- Lets a 5 mm hexagon shaft turn in a round hole, on both axles of a 2 kg school racer.
- The hole: 9.0 mm bore through a fixed nylon block 13 mm wide. Datum is the block's inboard face.
- Inboard, a 10 mm spacer that turns with the shaft has its face 1.8 mm from the datum. The bush also takes the axle's side thrust there, with about 0.3 mm of play.
- Outboard, on the rear axle only, other 10 mm spacers are pushed up against the bush. They turn too and mustn't rub on the block.
- Up to 95 N radially with the drive stalled, about 5 N when rolling; 200 rpm.
- No lubrication, some floor dust, fitted by pupils.
- Needed: 12,000 a year.

A hexagon can't run in a round bore, so the bush grips the shaft and turns with it, and the sliding happens on its round outside. Acetal slides on nylon without grease, and 12,000 a year suits a mould.

The body is 8.8 mm across at the flange and tapers by 0.5 degrees for release. Spread over the block's width, the stall load gives 95 / (8.8 x 13) = 0.8 MPa. The taper makes the bush bear first next to the flange, but even on a band of 3 mm there it's 95 / (8.8 x 3) = 3.6 MPa, which is little for acetal. The bore is 5.1 mm across flats with a lead-in at each end. Between these the wall is at least 1.3 mm at the corners.

A flange 12 mm across and 1.5 mm thick fills the 1.8 mm gap except for 0.3 mm of play, and takes the thrust. The body is 13.8 mm long, so it stands 0.5 mm out of the block and the outboard spacers touch only the bush. The mould parts at the flange, which also takes the gate.

The model, in CadQuery:

```python
"""Bush. z = 0 is the flange's face toward the block, 0.3 mm inboard of the datum; z points outboard."""

from math import radians, sqrt, tan
import cadquery as cq

HEX_BORE = 5.1
BUSH_D = 8.8
BUSH_L = 13.8
FLANGE_D = 12
FLANGE_T = 1.5


def revolved(*points):
    """A half section (r, z), revolved about z."""
    return cq.Workplane("XZ").polyline(points).close().revolve(360, (0, 0, 0), (0, 1, 0))


def bore_mouth(across_flats):
    return across_flats / sqrt(3) + 0.15


def hex_bore(across_flats, start, end):
    """The seat for 5 mm hexagon bar, a corner up, with a lead-in at its ends."""
    mouth, throat = bore_mouth(across_flats), across_flats / 2 - 0.1
    bore = (
        cq.Workplane("XY", origin=(0, 0, start))
        .polygon(6, across_flats, circumscribed=True)
        .extrude(end - start)
    )
    for z, way in ((start, 1), (end, -1)):
        depth = way * (mouth - throat)
        bore = bore.union(revolved((0, z), (mouth, z), (throat, z + depth), (0, z + depth)))
    return bore


r, tip = BUSH_D / 2, BUSH_D / 2 - BUSH_L * tan(radians(0.5))
bush = revolved(
    (0, -FLANGE_T), (FLANGE_D / 2 - 0.3, -FLANGE_T), (FLANGE_D / 2, 0.3 - FLANGE_T), (FLANGE_D / 2, 0), (r, 0),
    (tip, BUSH_L - 0.3), (tip - 0.3, BUSH_L), (0, BUSH_L),
).cut(hex_bore(HEX_BORE, -FLANGE_T, BUSH_L))

result = bush
```
